The foot of a bench robot is open underneath so that its supply plug can be reached. This part closes that opening.

- Recess in the foot's underside: Ø94.4, 2.5 mm deep. The foot stands flat on the bench, so nothing may project from the recess.
- Openings behind the recess reach 46 mm from the centre and must all be covered.
- In one of them sits the supply lead's clip, which comes down level with the recess floor.
- Three M3 threads in the recess floor, on an 82 mm circle at 90°, 210° and 330°.
- It carries no load except a hand's push while the arm is being handled.
- Indoor workshop with dust and occasional splashes.
- Removed with a hand tool for service.
- 3,000 a year.

The part only has to be flat, thinner than its recess and easy to remove. A disc laser-cut from 5052-H32 sheet does this without tooling.

The Ø94 edge leaves 0.2 mm all round in the recess and laps 1 mm past the farthest opening. The sheet is 2.28 mm thick, so the cover sits 0.22 mm clear of the bench and the foot alone touches it. At the level of the recess floor, however, the lead's clip meets the cover's inner face with no gap, and a clip 0.3 mm too big could push the cover out onto the bench. The foot's designer is therefore asked to set the clip's seat 0.5 mm higher, and the lead's hole with it, so that the lead still runs straight. Even that clip then clears the cover by 0.2 mm, and the cover needs no milled pocket.

Ordinary screw heads would stand out, so the three holes are countersunk 1.1 mm deep, to Ø5.6, for small-head M3 screws. About 1.2 mm of straight Ø3.4 hole remains under each countersink.

The joint is metal on metal with no gasket. It keeps out dirt and fingers, but its resistance to splashes must be tested with the foot on a bench.

CAD program (build123d, mm):

```python
"""Base cover. z = 0 is its outer face, with the countersinks, 0.22 above the foot's underside; z runs up into the foot."""

import math
from functools import cache
from build123d import *

CLEARANCE = {2: 2.4, 2.5: 2.9, 3: 3.4, 4: 4.5, 6: 6.6}
SUNK_HEAD, SUNK_RIM, SUNK_BY = {3: 5, 4: 7}, 0.2, 0.1  # diameter of the small heads, height of their straight rim, and how far they sit below the face
SINK = {d: round(head + 2 * (SUNK_RIM + SUNK_BY), 1) for d, head in SUNK_HEAD.items()}
BOTTOM = (Align.CENTER, Align.CENTER, Align.MIN)
COVER_D = 94
COVER = 2.28
COVER_CIRCLE = 82
COVER_ANGLES = (90, 210, 330)


def corners(points):
    """An outline whose corners are sharp (u, v), chamfered (u, v, c) or rounded (u, v, -R), as (u, v, centre of the arc that ends there)."""
    out = []
    for before, (u, v, *edge), after in zip(points[-1:] + points[:-1], points, points[1:] + points[:1]):
        if not edge:
            out.append((u, v, None))
            continue
        here = Vector(u, v)
        back, on = ((Vector(*p[:2]) - here).normalized() for p in (before, after))
        half = math.radians(back.get_angle(on)) / 2
        reach = edge[0] if edge[0] > 0 else -edge[0] / math.tan(half)
        a, b, centre = here + back * reach, here + on * reach, here + (back + on).normalized() * (reach / math.cos(half))
        out += [(a.X, a.Y, None), (b.X, b.Y, (centre.X, centre.Y) if edge[0] < 0 else None)]
    return out


def section(points, plane=Plane.XZ):
    """The sketch of an outline; on XZ it is the half section (r, z) of a turned shape."""
    nodes = corners(points)
    with BuildSketch(plane) as sketch:
        with BuildLine():
            for a, b in zip(nodes[-1:] + nodes[:-1], nodes):
                if b[2]:
                    centre, chord = Vector(*b[2]), (Vector(*a[:2]) + Vector(*b[:2])) / 2
                    ThreePointArc(a[:2], centre + (chord - centre).normalized() * math.dist(b[:2], b[2]), b[:2])
                else:
                    Line(a[:2], b[:2])
        make_face()
    return sketch.sketch


def around(r, angles, z=0, turn=Rot()):
    return [Rot(Z=a) * Pos(r, 0, z) * turn for a in angles]


FLIP = Rot(X=180)


@cache
def sunk_hole(d, depth):
    sink, hole = SINK[d] / 2, CLEARANCE[d] / 2
    with BuildPart() as cutter:
        revolve(section([(0, -depth), (hole, -depth), (hole, hole - sink), (sink + 0.1, 0.1), (0, 0.1)]), Axis.Z)
    return cutter.part


@cache
def make_base_cover():
    with BuildPart() as cover:
        Cylinder(COVER_D / 2, COVER, align=BOTTOM)
        with Locations(around(COVER_CIRCLE / 2, COVER_ANGLES, 0, FLIP)):
            add(sunk_hole(3, COVER), mode=Mode.SUBTRACT)
    return cover.part


result = make_base_cover()
```
